The palm of a robotic hand carries four fingers, their servos and the thumb. Datum: the wrist plate's top at x = 0, on the palm's mid-plane; x runs toward the little finger.

- Wrist plate: M2 screws from below at x = ±3.5, ±19.5, ±26.
- Knuckle posts, 14 mm wide, stand at x = −45, −23.5, −2, 19.5 and heights 81, 86, 77, 65. Each has two M2 screws, ±2.5 mm.
- Servo tails: 39.5 mm below each post's seat, 5.3 mm behind the mid-plane. The case's keel has a radius of 4.2 mm and starts 4 mm above the tail; the servos always lean back, by 4.5° or more. Anchors seat on the mid-plane and reach from −8.5 to 5 mm across and −6.5 to 3 mm in height from the tail, with an M2.5 screw at (−5.7, −3.8).
- Thumb hinge block: seats on the mid-plane, height 21 to 31, from x = −21 out past the plate's edge, M2.5 screws at x = −29.5, heights 23.5 and 28.5.
- Side gusset, 2 mm: outer face x = 29.5, height 27.5 to 42.5, M2 screw and nut at 35.
- Foot: M2.5 screw at x = 8, height 2.5.
- The thumb sweeps x < −35 up to height 32.
- Load: 0.5 kg, 190 mm up, hand level.
- 100 a year.

Most neighbours meet this part on its back or its edges, so one flat plate can locate them all. I laser-cut it from 4 mm 6061-T6, mill the back and drill the edges. M2 threads in the edge then keep 1 mm of metal on each side.

Pockets 2 mm deep reach the mid-plane. Their walls locate the anchors on all sides and the hinge block in height; the block's screws place it sideways. The hinge pocket is 10.06 mm high for the 10 mm block, since its flanks set the thumb's axis. Above each anchor a trough 7.6 mm wide clears the servo's keel, which would otherwise cut 0.6 mm into the plate. The servo's lean lifts the keel clear of the plate from 12 mm above the tail, so the trough can stop at 28 mm.

The top edge has a level step for each post. The plate is 62 mm wide below and steps out to the index finger only above the thumb.

The load gives 4.9 N × 190 mm = 0.93 N m. Taken as 2 mm thick all across, less one screw hole, the waist sees 24 MPa.

The part in CadQuery (millimetres):

```python
"""Palm plate, lying on its face: X is the brief's -x, Y its height plus 45, and Z runs toward the back, with the mid-plane at Z = 2."""

import math
import cadquery as cq

FINGERS = {  # x, height of the knuckle, knuckle angle, middle joint angle
    "index": (-45, 140, 13, 26),
    "middle": (-23.5, 145, 45, 36),
    "ring": (-2, 136, 76, 100),
    "little": (19.5, 124, 93, 98),
}
M2 = 2
M2_CLEAR = 2.2
M25_CLEAR = 2.7
TAP_DRILL, TAP_RUN_OUT = 1.6, 1.3
INNER_GAP = 6
EYE_SLOT = INNER_GAP
CHEEK_T = 2
POST_H = 14
POST_W = 14
POST_SCREWS = (-2.5, 2.5)
ANCHOR_DROP = 53.5
ANCHOR_FROM, ANCHOR_TO, ANCHOR_THICK, ANCHOR_THIN = -6.5, 3, -8.5, EYE_SLOT / 2 + CHEEK_T
ANCHOR_SCREW = (-3.8, -5.7)
BASE_T = 3
PILLAR_L = 40
WRIST_Z = BASE_T + PILLAR_L
WRIST_T = 2
DECK = WRIST_Z + WRIST_T
PALM_T, PALM_NEAR, PALM_FAR, PALM_WIDE = 4, 29.5, -32.5, -56
PALM_WAIST, PALM_SHOULDER = 77, 79.5
PALM_SCREWS = (-26, -19.5, -3.5, 3.5, 19.5, 26)  # from below
POCKET_DEEP, KEEL_POCKET, KEEL_LENGTH, POCKET_R = 2, 7.6, 28, 1.6  # room for the lower servos
EDGE_THREAD = 5.5
GUSSET_T = 2
GUSSET_TOP = 87.5
TAB_FROM = 72.5
TAB_PLAY = 0.15
TAB_SCREW = (GUSSET_TOP + TAB_FROM) / 2
NUT_SLOT = (23, 25.3, 4.1)  # from, to, width: its walls hold the nut's flats, and it opens into the trough for the little finger's servo
FOOT_X = 8
FOOT_H = 5
THUMB_Z = 61
THUMB_T = 4
BLOCK_H = 10
BLOCK_END = -21
BLOCK_Z = THUMB_Z + THUMB_T + 1
BLOCK_PLAY = 0.06
BLOCK_SCREWS = [(-29.5, BLOCK_Z + 2.5), (-29.5, BLOCK_Z + 7.5)]

ANCHOR_SCREWS = [(-x - ANCHOR_SCREW[1], z - ANCHOR_DROP + ANCHOR_SCREW[0]) for x, z, *_ in FINGERS.values()]
PALM_HOLES = [*ANCHOR_SCREWS, (-FOOT_X, DECK + FOOT_H / 2), *[(-x, z) for x, z in BLOCK_SCREWS]]
PALM_THREADS = [((-x - dx, z - POST_H, PALM_T / 2), (0, -1, 0)) for x, z, *_ in FINGERS.values() for dx in POST_SCREWS]
PALM_THREADS += [((-x, DECK, PALM_T / 2), (0, 1, 0)) for x in PALM_SCREWS]


def tapped(at, along, depth):
    """A blind thread and the drilled room beyond it."""
    plane = cq.Plane(origin=at, normal=along)
    thread = cq.Workplane(plane).circle(M2 / 2).extrude(depth)
    drilled = cq.Workplane(plane).circle(TAP_DRILL / 2).extrude(depth + TAP_RUN_OUT)
    return thread.union(drilled)


def palm_blank():
    """Each knuckle has a level step; the gusset's tab lies in a notch, with a slot for its screw and nut."""
    tops = [(x, z - POST_H) for x, z, *_ in reversed(list(FINGERS.values()))]
    notch = PALM_NEAR - GUSSET_T
    nut_from, nut_to, nut_w = NUT_SLOT
    slot = [(notch, M2_CLEAR), (nut_to, M2_CLEAR), (nut_to, nut_w), (nut_from, nut_w), (nut_from, M2_CLEAR), (nut_from - 2.5, M2_CLEAR)]
    points = [(PALM_FAR, DECK), (PALM_NEAR, DECK), (PALM_NEAR, TAB_FROM - TAB_PLAY), (notch, TAB_FROM - TAB_PLAY)]
    points += [(x, TAB_SCREW - w / 2) for x, w in slot] + [(x, TAB_SCREW + w / 2) for x, w in reversed(slot)]
    points += [(notch, GUSSET_TOP + TAB_PLAY), (PALM_NEAR, GUSSET_TOP + TAB_PLAY), (PALM_NEAR, tops[0][1])]
    first = len(points) - 1
    for (xa, za), (xb, zb) in zip(tops, tops[1:]):
        points += [(xa - POST_W / 2 - 3, za), (xb + POST_W / 2 + 1.5, zb)]
    points += [(PALM_WIDE, tops[-1][1]), (PALM_WIDE, PALM_SHOULDER), (PALM_FAR, PALM_WAIST)]
    return (
        cq.Workplane("XY")
        .polyline([(-x, z) for x, z in reversed(points)])
        .close()
        .extrude(PALM_T)
        .edges("|Z")
        .filter(lambda e: any(math.dist((-e.Center().x, e.Center().y), p) < 0.01 for p in points[first:]))
        .fillet(2)
    )


def rounded_pocket(x, y, length, width):
    """A pocket in the back of the palm, centred on x, y."""
    return (
        cq.Workplane("XY", origin=(x, y, PALM_T - POCKET_DEEP))
        .rect(length, width)
        .extrude(POCKET_DEEP)
        .edges("|Z")
        .fillet(POCKET_R + 0.1)
    )


def palm_pocket(x, z):
    """The anchor's seat, and above it the trough for the servo's keel."""
    pin = z - ANCHOR_DROP
    seat = rounded_pocket(
        -x - (ANCHOR_THICK + ANCHOR_THIN) / 2,
        pin + (ANCHOR_FROM + ANCHOR_TO) / 2,
        ANCHOR_THIN - ANCHOR_THICK + 0.2,
        ANCHOR_TO - ANCHOR_FROM + 0.2,
    )
    return seat.union(rounded_pocket(-x, pin + KEEL_LENGTH / 2, KEEL_POCKET, KEEL_LENGTH))


def block_pocket():
    """The hinge block's seat, which runs out at the palm's edge."""
    start, end = BLOCK_END + POCKET_R + 0.4, PALM_FAR - 3 * POCKET_R
    return rounded_pocket(-(start + end) / 2, BLOCK_Z + BLOCK_H / 2, start - end, BLOCK_H + BLOCK_PLAY)


palm = palm_blank().cut(cq.Workplane("XY").pushPoints(PALM_HOLES).circle(M25_CLEAR / 2).extrude(PALM_T))
for pocket in [palm_pocket(x, z) for x, z, *_ in FINGERS.values()] + [block_pocket()]:
    palm = palm.cut(pocket)
for at, along in PALM_THREADS:
    palm = palm.cut(tapped(at, along, EDGE_THREAD))

result = palm
```
